- Joins a control rod to a lever on a model aircraft and lets the assembler set the rod's working length, then lock it. It must also come undone for a later correction.
- Rod: plain spring wire, 0.8 mm.
- Lever: 1.2 mm thick, with a 1.7 mm hole waisted to a 0.4 mm land. The joint turns and rocks in it by up to 8°.
- Datum: rod axis. The lever's near face is about 2 mm from it, and the rod runs parallel to that face.
- Rod force: up to 12 N when a surface jams.
- Free-flying part, so small and light; outdoor use.
- 15,000 a year, three to an aircraft.

A clamp screw on plain wire sets any length and can be loosened again. The body is a 3 mm barrel, 4 mm long, with a 0.9 mm cross hole for the wire. An M1.6 thread comes in from the end and leaves 1.85 mm of thread above the hole for the screw that presses on the wire.

The other end is a 1.6 mm stud, 3.7 mm long. Its first 1.5 mm is plain, so the lever turns on a smooth shank and not on a thread. The last 2.2 mm is threaded M1.6 for a nut, which cannot run onto the plain part and so cannot squeeze the 1.2 mm lever while this stands square. Run right up to the plain part, it would leave 0.3 mm of play, and the joint would rock by only about 5.5°. So the nut is set 1.8 mm from the shoulder: 8° takes 1.2 / cos 8° + (1.5 + 1.6) × tan 8° = 1.65 mm between shoulder and nut. Nothing tightens the nut there, so low-strength thread-locking fluid must hold it against vibration; a spanner still undoes it.

With the lever against the nut, its middle is 1.8 − 0.6 = 1.2 mm from the shoulder, and 12 N bends the stud by 14.4 N mm. Over 0.40 mm³ that is 36 MPa, easy for brass.

C360 brass turns, drills and taps cleanly at this size. Nickel plating keeps it from tarnishing.

The part in CadQuery (millimetres):

```python
"""Connector. The rod passes along x; the stud points to -z, the clamp screw comes from +z."""

import cadquery as cq

BARREL_D, BARREL_IN, BARREL_OUT, CROSS_HOLE, CONNECTOR_CHAMFER = 3, 1.7, 2.3, 0.9, 0.25  # in and out: from the cross hole
STUD_D = 1.6
STUD_L = 3.7
CLAMP_THREAD_DEEP, CLAMP_DRILL_DEEP, CLAMP_DRILL = 2.5, 3.1, 1.25

connector = (
    cq.Workplane("XY", origin=(0, 0, -BARREL_IN))
    .circle(BARREL_D / 2)
    .extrude(BARREL_IN + BARREL_OUT)
    .faces("<Z")
    .workplane()
    .circle(STUD_D / 2)
    .extrude(STUD_L)
    .faces("<Z or >Z")
    .edges()
    .chamfer(CONNECTOR_CHAMFER)
    .faces(">Z")
    .workplane()
    .cboreHole(CLAMP_DRILL, STUD_D, CLAMP_THREAD_DEEP, CLAMP_DRILL_DEEP)
    .cut(cq.Workplane("YZ").circle(CROSS_HOLE / 2).extrude(BARREL_D, both=True))
)

result = connector
```
